Plastic gears wait singly on pegs until a robot fetches them. Design the peg.

- The gear has a 15 mm bore, is 7 mm thick and 44 mm across, and weighs 12 g. It is put on and lifted off straight upward.
- The robot's fingers reach 2 mm below the gear's lower face, at 20 mm from its axis and beyond. They should stay at least 5 mm above the plate that holds the peg.
- That plate is 10 mm thick, with a 7.99 mm reamed hole for the peg. Nothing may stand out below it.
- The gear may arrive up to 0.5 mm off centre.
- Indoor air with oily dust, many thousand gears a year.
- Quantity: 120 a year.

It is a small round part with two fits, so I turn it from 6061 bar in two chuckings. With a 12 g gear, wear is slight and steel is not needed.

The gear rests on a shoulder 20 mm across and 10 mm above the plate. The fingers then pass 8 mm above the plate, and at 20 mm from the axis they are 10 mm clear of the shoulder.

The spigot is 14.7 mm, 0.3 mm under the gear's bore, so the gear drops by its own weight. It is 9 mm long in all, 2 mm more than the gear's thickness. The last millimetre is a chamfer 1 mm wide, which catches a gear that comes 0.5 mm off centre.

Below, an 8.03 mm shank is pressed into the reamed hole with 0.04 mm of interference. It is 9 mm long and ends 1 mm inside the plate, and a taper at its tip starts it straight.

The model, in build123d:

```python
"""Magazine peg."""

from build123d import *

HERE = Location()
HUB_D = 20
HUB_H = 10
PEG_D = 15


def turned(corners, at=HERE, mode=Mode.ADD):
    """A revolved outline of (diameter, z) corners."""
    with BuildSketch(Plane(at * Rot(X=90))) as half:
        with BuildLine():
            Polyline(*[(d / 2, z) for d, z in corners], close=True)
        make_face()
    revolve(half.sketch, Axis(at), mode=mode)


def peg_outline():
    return [(HUB_D, 0), (HUB_D, HUB_H), (PEG_D - 0.3, HUB_H), (PEG_D - 0.3, HUB_H + 8), (PEG_D - 2.3, HUB_H + 9), (0, HUB_H + 9)]


with BuildPart() as peg:
    turned([(0, -9), (7, -9), (8.03, -8), (8.03, 0), *peg_outline()])

result = peg.part
```
